Electricians open this lid to reach the loop of power leads inside a motor's connector, and it must keep coolant splash out when shut. The leads are fed from a 300 V link, so the lid must also be earthed, through the bare metal of its seat. It closes a 20 x 34 mm window with 5 mm corners in a flat seat tilted 45 degrees; round the window lies a rubber gasket 3 mm wide and 2 thick in a recess 1.55 deep, and two M3 threads, 7.5 mm deep, sit 17.5 mm to each side of the centre. The leads rise about 4 mm above the seat, the lid may stand no more than 20 mm above it, and the yearly number is 5,000.

I want this one to leave the die finished but for tumbling and paint. The paint is masked on the whole underside that meets the seat and under the screw heads: a coat there could cut the lid off from earth, and a chafed lead would then make it live. The gasket is soft, so an as-cast face can seal on it, and the screw holes are cored with a slight taper. A380 suits both.

The lid is a hollow cap, 28 mm wide and about 49 long, with 2.5 mm of wall at the top and the sloping ends and about 4 mm at the sides. Its hollow starts at the window's own size, so the rim covers the full 3 mm of gasket. Pulled down to the seat, it squeezes the rubber by 0.45 mm, or 22 %.

It stands 16.5 mm high, with 14 mm inside, ample for the leads. The ends slope at 45 degrees, so on the tilted seat one lies level and the other upright.

Ears 2.5 mm thick carry the screws at mid-length. An M3 x 8 then has 5.5 mm of thread.

The model, in CadQuery:

```python
"""Connector lid."""

from math import radians, sqrt, tan
import cadquery as cq

CLEARANCE = {3: 3.4, 4: 4.5, 5: 5.5}
ELBOW_FLAT = 28
LID_LENGTH, LID_HEIGHT, LID_LAND, LID_WALL = 51, 16.5, 1.2, 2.5
EAR_PITCH, EAR_D, EAR_THICK = 35, 7, 2.5
WINDOW, WINDOW_CORNER = (20, 34), 5

EAR_SCREWS = [(EAR_PITCH / 2, 0), (-EAR_PITCH / 2, 0)]


def lean(depth, angle):
    return depth * tan(radians(angle))


def mirrored(points):
    """The right half of an outline, completed by its left half."""
    return points + [(-x, y) for x, y in reversed(points) if x]


def rounded(width, height, radius, z):
    sketch = cq.Sketch().rect(width, height).vertices().fillet(radius)
    return sketch.moved(cq.Location(cq.Vector(0, 0, z)))


def lid_room():
    """The hollow under the lid."""
    knee, roof = (LID_LENGTH - WINDOW[1]) / 2 - LID_WALL * sqrt(2), LID_HEIGHT - LID_WALL
    return (
        cq.Workplane("XY")
        .placeSketch(
            rounded(*WINDOW, WINDOW_CORNER, 0),
            rounded(WINDOW[0] - 0.6, WINDOW[1] - 0.6, WINDOW_CORNER, knee),
            rounded(WINDOW[0] - 1.6, WINDOW[1] - 2 * (roof - knee), WINDOW_CORNER, roof),
        )
        .loft(ruled=True)
    )


half, end, top = ELBOW_FLAT / 2, LID_LENGTH / 2, LID_HEIGHT

sides = (
    cq.Workplane("XZ")
    .polyline(mirrored([(half, 0), (half - lean(top + 1, 2), top + 1)]))
    .close()
    .extrude(end + 1, both=True)
)

ears = (
    cq.Workplane("XY")
    .placeSketch(
        *[
            rounded(EAR_PITCH + EAR_D - 2 * inset, EAR_D - 2 * inset, EAR_D / 2 - inset - 0.2, z)
            for z, inset in ((0, 0), (EAR_THICK, 0.2))
        ]
    )
    .loft()
)

screw_hole = cq.Solid.makeCone((CLEARANCE[3] + 0.4) / 2, CLEARANCE[3] / 2, EAR_THICK)
screw_holes = cq.Workplane("XY").pushPoints(EAR_SCREWS).eachpoint(lambda loc: screw_hole.moved(loc))

lid = (
    cq.Workplane("YZ")
    .polyline(mirrored([(end - LID_LAND + 0.1, 0), (end - LID_LAND, LID_LAND), (end - top, top)]))
    .close()
    .extrude(half + 1, both=True)
    .faces(">Z")
    .edges("|X")
    .fillet(3)
    .intersect(sides)
    .edges()
    .filter(lambda e: abs(e.Center().x) > half - 1 and e.Center().z > LID_LAND + 1)
    .fillet(1)
    .union(ears)
    .cut(lid_room())
    .cut(screw_holes)
)

result = lid
```
